Please design the wheel of a 70 to 1 worm drive that aims a ceiling-hung water cannon. Two go in each unit, 600 a year. It carries 45 N m, 90 at peak, at 2 rpm in grease, and must not be driven back by the load.

Datum: wheel axis and mid-width plane, z toward the hub.
- Worm: hardened steel, single start, right-hand, normal module 1.5, flanks of 20 degrees, lead angle 4.6 degrees, axis 62 mm from ours, root radius 7.45.
- Hub: spigot 69.94 across, face at z = 6, six M5 threads at radius 42 (0, 60, 120 degrees and so on). A 6 mm dowel at radius 42, 30 degrees, reaches back to z = −4.
- Position switches face us at z = −13. They need a 6 × 3 magnet at radius 43, 90 degrees.
- On one of the two axes an 8 mm stop pin stands out toward −z at radius 43, 270 degrees.

One piece must serve both axes.

Slow sliding against hardened steel under 90 / 0.0527 = 1.7 kN calls for phosphor bronze. The blank is turned and milled, then hobbed with 70 teeth.

The rim is throated, so the teeth wrap round the worm and touch it along lines. A plain spur rim would touch at points. I estimate 410 MPa at peak where this bronze bears about 425, so there is little to spare.

The 70 mm bore centres the wheel on the hub with 0.06 mm of play. The dowel only sets the angle and backs the screws, so it gets a radial slot, 6.06 wide: bore and dowel can't fight over the centre.

Width is 12 mm. Counterbores 5.5 deep sink the M5 heads below the face and leave 6.5 mm under them. The magnet has a 6.1 mm pocket, 3 deep. The stop pin's hole is 7.98 mm, a press fit, and stays empty on the other axis.

The part in CadQuery (millimetres):

```python
"""Worm wheel."""

import math
import cadquery as cq

CLEAR = {3: 3.4, 4: 4.5, 5: 5.5, 6: 6.6}
DOWEL_PRESS = 0.02
DOWEL_PLAY = 0.06
DOWEL_FLOAT = 1


def polar(r, angle):
    return r * math.cos(math.radians(angle)), r * math.sin(math.radians(angle))


def circle_of(r, angles):
    return [polar(r, a) for a in angles]


MODULE, WHEEL_TEETH, HELIX, WHEEL_WIDTH, BACKLASH, CENTRES = 1.5, 70, 4.6, 12, 0.08, 62
FACE_MODULE = MODULE / math.cos(math.radians(HELIX))
WHEEL_R = FACE_MODULE * WHEEL_TEETH / 2
WHEEL_BORE_R, WHEEL_BOLT_R, WHEEL_RECESS, WHEEL_DOWEL, MAGNET_R, MAGNET_ANGLE = 35, 42, (9.5, 5.5), 6, 43, 90
WHEEL_BOLTS = circle_of(WHEEL_BOLT_R, range(0, 360, 60))
WHEEL_DOWEL_ANGLE = 30
WHEEL_DOWEL_AT = polar(WHEEL_BOLT_R, WHEEL_DOWEL_ANGLE)
WORM_PITCH_R, WHEEL_RIM_R, THROAT_R, THROAT_DEEP = CENTRES - WHEEL_R, 54.7, 7.65, 0.7
MAGNET, MAGNET_POCKET = (6, 3), 6.1
WHEEL_MAGNET = polar(MAGNET_R, MAGNET_ANGLE)
STOP_PIN = 8
STOP_R = 43
STOP_ANGLE = 270
STRIKER_HOLE = polar(STOP_R, STOP_ANGLE)


def dowel_slot(body, point, d, angle):
    """The dowel bears on its flanks, and floats along it."""
    width = d + DOWEL_PLAY
    return body.pushPoints([point]).slot2D(DOWEL_FLOAT + width, width, angle).cutThruAll()


def involute_outline(module, teeth, pitch_r, backlash, shift=0, tip=None):
    """Teeth of 20 degrees, the first on x, shifted outward by so many millimetres; the blank sets their tips."""
    base, tip, root = pitch_r * math.cos(math.radians(20)), tip or pitch_r + 1.1 * module, pitch_r - 1.25 * module + shift
    unrolled = lambda r: math.sqrt(max((r / base) ** 2 - 1, 0)) - math.acos(min(base / r, 1))
    half = lambda r: math.degrees(math.pi / 2 / teeth + (shift * math.tan(math.radians(20)) - backlash / 2) / pitch_r + unrolled(pitch_r) - unrolled(r))
    outline = cq.Workplane("XY").moveTo(*polar(root, -half(root)))
    for at in (360 / teeth * k for k in range(teeth)):
        rise, fall = ([polar(r, at + way * half(r)) for r in (root, (root + tip) / 2, tip)] for way in (-1, 1))
        outline = (
            outline.threePointArc(rise[1], rise[2])
            .threePointArc(polar(tip, at), fall[2])
            .threePointArc(fall[1], fall[0])
            .lineTo(*polar(root, at + 360 / teeth - half(root)))
        )
    return outline.close().val()


def throat_half(rise):
    """How far from the wheel's middle its teeth lie so much further out, as they wrap round the worm."""
    return math.sqrt((WORM_PITCH_R + rise) ** 2 - WORM_PITCH_R**2)


twist = math.degrees(math.tan(math.radians(HELIX)) / WHEEL_R)


def section(z, rise=THROAT_DEEP):
    wire = involute_outline(MODULE, WHEEL_TEETH, WHEEL_R, BACKLASH, rise, WHEEL_RIM_R + 0.15)
    return wire.moved(cq.Location((0, 0, z), (0, 0, 1), z * twist))


edge = throat_half(THROAT_DEEP)
teeth = cq.Workplane(obj=cq.Solid.makeLoft([section(-edge), section(0, 0), section(edge)]))
for way in (-1, 1):
    side = cq.Solid.makeLoft([section(way * edge), section(way * (WHEEL_WIDTH / 2 + 0.2))], True)
    teeth = teeth.union(cq.Workplane(obj=side), clean=False)

throat = cq.Workplane("XZ").moveTo(CENTRES, 0).circle(THROAT_R).revolve(360, (0, 0), (0, 1))
bottom = cq.Workplane("XY", origin=(0, 0, -WHEEL_WIDTH / 2))
part = (
    bottom.circle(WHEEL_RIM_R)
    .circle(WHEEL_BORE_R)
    .extrude(WHEEL_WIDTH)
    .faces("<Z")
    .edges(cq.selectors.RadiusNthSelector(0))
    .chamfer(0.5)
    .faces(">Z")
    .edges(cq.selectors.RadiusNthSelector(0))
    .chamfer(0.8)
    .cut(throat)
    .copyWorkplane(bottom)
    .pushPoints(WHEEL_BOLTS)
    .circle(CLEAR[5] / 2)
    .cutThruAll()
    .pushPoints(WHEEL_BOLTS)
    .circle(WHEEL_RECESS[0] / 2)
    .cutBlind(WHEEL_RECESS[1])
)
part = dowel_slot(part, WHEEL_DOWEL_AT, WHEEL_DOWEL, WHEEL_DOWEL_ANGLE)
part = (
    part.pushPoints([WHEEL_MAGNET])
    .circle(MAGNET_POCKET / 2)
    .cutBlind(MAGNET[1])
    .pushPoints([STRIKER_HOLE])
    .circle((STOP_PIN - DOWEL_PRESS) / 2)
    .cutThruAll()
)

result = part.intersect(teeth, clean=False)
```
